Each landing leg of a drone is held by four M4 screws that pass through both hub plates. Two braces per leg stand between the plates, one at each pair of screws, so that tightening doesn't bend the plates and the leg's bending reaches both of them.

Datum: midway between the two screws, on the lower plate's top; z up. The screws are at x = ±7. The upper plate's underside is at z = 46. A 4 mm spring pin stands up 4 mm through the lower plate at the datum and must locate the brace.

If the drone lands on one side with its full weight, each brace sees 15.5 N m of bending in the x-z plane. The hub is closed and dry. That makes 1,200 a year.

Two loose tubes round the screws would keep the plates apart, but they couldn't resist bending together. One block round both screws can. It is 21 mm long with round ends, 7 mm thick and 46 mm high, which sets the gap between the plates.

Two 4.5 mm holes run its full height and leave 1.25 mm of wall at the sides. Through the holes the section modulus is about 267 mm³, so 15.5 N m gives 58 MPa. 6061-T6 carries that easily and needs no coating in a dry hub.

A 4 mm hole in the foot, 5 mm deep, takes the spring pin with 1 mm to spare, so the brace seats on the plate and not on the pin. The pin also holds it in place while the upper plate goes on.

It is milled and drilled standing up, then faced to length, so its ends are square to the screws.

CAD program (FreeCAD, mm):

```python
"""Leg brace."""

import FreeCAD as App
import Part
from FreeCAD import Vector

CLEAR = {3: 3.4, 4: 4.5, 5: 5.5, 6: 6.4, 8: 8.4}  # clearance holes
DOWEL_D, DOWEL_DEPTH = 4, 4  # the spring pin that locates the brace: diameter, height above the lower plate
HUB_GAP = 46
LEG_SCREW = (7, 20)
BRACE_T = 7  # each pair of a leg's screws passes a brace and both plates, which take the leg's moment as a couple

BRACE_HOLES = [(LEG_SCREW[0], 0), (-LEG_SCREW[0], 0)]

x, r = LEG_SCREW[0], BRACE_T / 2
profile = Part.Wire([
    Part.LineSegment(Vector(-x, -r, 0), Vector(x, -r, 0)).toShape(),
    Part.Arc(Vector(x, -r, 0), Vector(x + r, 0, 0), Vector(x, r, 0)).toShape(),
    Part.LineSegment(Vector(x, r, 0), Vector(-x, r, 0)).toShape(),
    Part.Arc(Vector(-x, r, 0), Vector(-x - r, 0, 0), Vector(-x, -r, 0)).toShape(),
])
brace = Part.Face(profile).extrude(Vector(0, 0, HUB_GAP))

holes = [Part.makeCylinder(CLEAR[4] / 2, HUB_GAP, Vector(hx, hy, 0)) for hx, hy in BRACE_HOLES]
holes.append(Part.makeCylinder(DOWEL_D / 2, DOWEL_DEPTH + 1))
for hole in holes:
    brace = brace.cut(hole)

result = brace
Part.show(result)
```
